Housing for the bearings and seal of a bait boat's propeller shaft.

Datum: the propeller's front face; positions in mm ahead of it.
- Lock nut on the shaft: 0 to 2.4.
- Lip seal, 10 mm outside: 5.3 to 9.3.
- Clip and shim that turn with the 4 mm shaft, up to 8 mm wide: 9.9 to 11.
- Rear bush: flange 8 mm wide from 11.2 to 12.2, body 6 mm wide to 16.2.
- Front bush: body 26 to 30, flange to 31.
- Pod cap, ABS: bore 12.06 mm from 14 to 16, then widening by 1° a side to a flat face at 28.5, which is 16 mm wide.
- Grease is packed between seal and rear bush.
- Loads: thrust of 5 N both ways at 5,300 rpm.
- Lake water outside, dry pod inside. It is never replaced on its own.
- 40,000 a year.

Seal and bushes must share one axis, or the seal wears on one side. So the housing is turned in one piece, with the seal's pocket and the bushes' bore cut in one chucking. Brass C360 cuts fast and does not rust in a lake.

It is 25.5 mm long and starts 4.5 mm ahead of the propeller, clear of the lock nut. From that end:
- a 10 mm pocket, 4.8 mm deep, with a lead-in for the seal;
- a grease room 8.6 mm wide, which also clears the turning shim; its floor stops the rear bush's flange;
- a 6 mm bore through to the front for both bushes.

Outside it is 12 mm, bonded into the cap. The cap's narrow land centres it, and a flange 14 mm wide and 1.5 mm thick squares it on the flat face. Astern thrust presses that flange home. Ahead thrust pulls on the bond: 5 N over the land's 75 mm² is 0.07 MPa.

The model, in OpenSCAD:

```openscad
// Shaft tube. The seal's pocket opens at z = 0; the flange is at the other end.

$fn = 96;

TUBE_D = 12;
TUBE_L = 25.5;
TUBE_FLANGE = [14, 1.5];    // diameter, thickness
TUBE_CHAMFER = 0.3;
GREASE_ROOM = [8.6, 7.7];   // diameter, z of its end
BUSH_D = 6;
SEAL_D = 10;
SEAL_SEAT = 4.8;
SEAL_LEAD = 0.8;

r = TUBE_D / 2;
flange = TUBE_FLANGE[0] / 2;
neck = TUBE_L - TUBE_FLANGE[1];
seal = SEAL_D / 2;
grease = GREASE_ROOM[0] / 2;
bore = BUSH_D / 2;
c = TUBE_CHAMFER;

module tube() {
    rotate_extrude()
        polygon([
            // outside, from the seal's end up to the flange
            [seal + c, 0],
            [r - c, 0],
            [r, c],
            [r, neck],
            [flange, neck],
            [flange, TUBE_L - c],
            [flange - c, TUBE_L],
            // inside, back down through bore, grease room and seal pocket
            [bore + c, TUBE_L],
            [bore, TUBE_L - c],
            [bore, GREASE_ROOM[1] + c],
            [bore + c, GREASE_ROOM[1]],
            [grease, GREASE_ROOM[1]],
            [grease, SEAL_SEAT],
            [seal, SEAL_SEAT],
            [seal, SEAL_LEAD]
        ]);
}

tube();
```
